An electrical cabinet on the side of a field vehicle, 820 mm wide and 1,068 mm high, needs its open front closed to IP54. Positions run from the front's lower corner on the hinge side. The cabinet's 2 mm sealing rim stands 13 mm forward of the front plane, 25 mm inside the outline. Aluminium bullet hinges sit on the side wall at heights 238 and 830 mm, with their pins 6 mm outside the wall and 1 mm behind the front plane. M6 threads for two closing screws, 8 mm thick at the collar and with a bonded sealing washer under the 24 mm head, lie behind the front at 755 mm across, at heights 517 and 966 mm. A frame tube runs 9 mm above the cabinet. Ten a year are built, for dust, rain and rough ground.

The seal decides the shape. A foam strip 16 x 7 mm is stuck inside the door, and the cabinet's rim must press into it evenly all round.

I fold the door as a shallow pan from 2 mm 5052 aluminium, 820 x 1,068 mm and 17 mm deep. With its face 20 mm ahead of the cabinet's front plane, the rim presses 2 mm into the foam. The folded edges stiffen the large sheet and hang outside the rim, so rain runs off before it reaches the seal. They end 3 mm short of the cabinet. The door weighs about 5 kg.

The hinge sockets are aluminium too and are welded to one edge before powder coating. The tube 9 mm above keeps the door from lifting off its pins. Two 9 mm holes near the free edge pass the closing screws' collars. They lie 40 mm inside the rim, so the screws' sealing washers keep the water out there. There is no closing screw near the lower corner, so the seal's pressure there is to be tested with a water spray.

The part in build123d (millimetres):

```python
"""Cabinet door. Its origin is the middle of its outer face; x points away from the hinges, y up and z toward the cabinet."""

from build123d import *

Z = Vector(0, 0, 1)
SKIN = 2
CABINET_W = 820
CABINET_H = 1068
DOOR_DEEP = 17
LOCK_Y = -345
LOCKS_Z = (517, 966)
CLEAR = {3: 3.4, 4: 4.5, 5: 5.5, 6: 6.6, 8: 9, 10: 11, 12: 13.5}


def pierce(points, d, t=30):
    """Holes through a plate or a floor that lies at z = 0."""
    with Locations(*[tuple(p) for p in points]):
        Cylinder(d / 2, t, mode=Mode.SUBTRACT)


def rectangle(x0, y0, x1, y1):
    return [(x0, y0), (x1, y0), (x1, y1), (x0, y1)]


def flange_section(plane, t, legs):
    """The section of a flange. Each leg is a bend (+ folds up), the straight after it and, if it isn't t, the inside radius."""
    with BuildSketch(plane) as section:
        with BuildLine():
            lower, upper, heading = Vector(0, 0), Vector(0, t), Vector(1, 0)
            Line(lower, upper)
            for angle, length, *radius in legs:
                across, r = (upper - lower) / t, radius[0] if radius else t
                centre = upper + across * r if angle > 0 else lower - across * r
                heading, ends = heading.rotate(Axis.Z, angle), []
                for start in (lower, upper):
                    middle, end = (centre + (start - centre).rotate(Axis.Z, a) for a in (angle / 2, angle))
                    ThreePointArc(start, middle, end)
                    Line(end, end + heading * length)
                    ends.append(end + heading * length)
                lower, upper = ends
            Line(lower, upper)
        make_face()
    return section.sketch


def folded(corners, t, flanges, relief=0):
    """Sheet on z = 0, its corners counter-clockwise, with flanges on the edges that start at the corners numbered."""
    with BuildPart() as piece:
        with BuildSketch():
            Polygon(*corners, align=None)
        extrude(amount=t)
        for k, legs in flanges.items():
            a, b = Vector(corners[k]), Vector(corners[(k + 1) % len(corners)])
            along = (b - a).normalized()
            across = Plane(a + along * relief, x_dir=along.cross(Z), z_dir=-along)
            extrude(flange_section(across, t, legs), amount=(b - a).length - 2 * relief, dir=along)
    return piece.part


def pan(w, l, h, t=SKIN):
    """An open box of these outside sizes, standing on z = 0. Its corner seams are sealed after coating, and drawn open."""
    return folded(rectangle(2 * t - w / 2, 2 * t - l / 2, w / 2 - 2 * t, l / 2 - 2 * t), t, {k: [(90, h - 2 * t)] for k in range(4)})


with BuildPart() as door:
    add(pan(CABINET_W, CABINET_H, DOOR_DEEP))
    pierce([(-LOCK_Y, z - CABINET_H / 2) for z in LOCKS_Z], CLEAR[8])

result = door.part
```
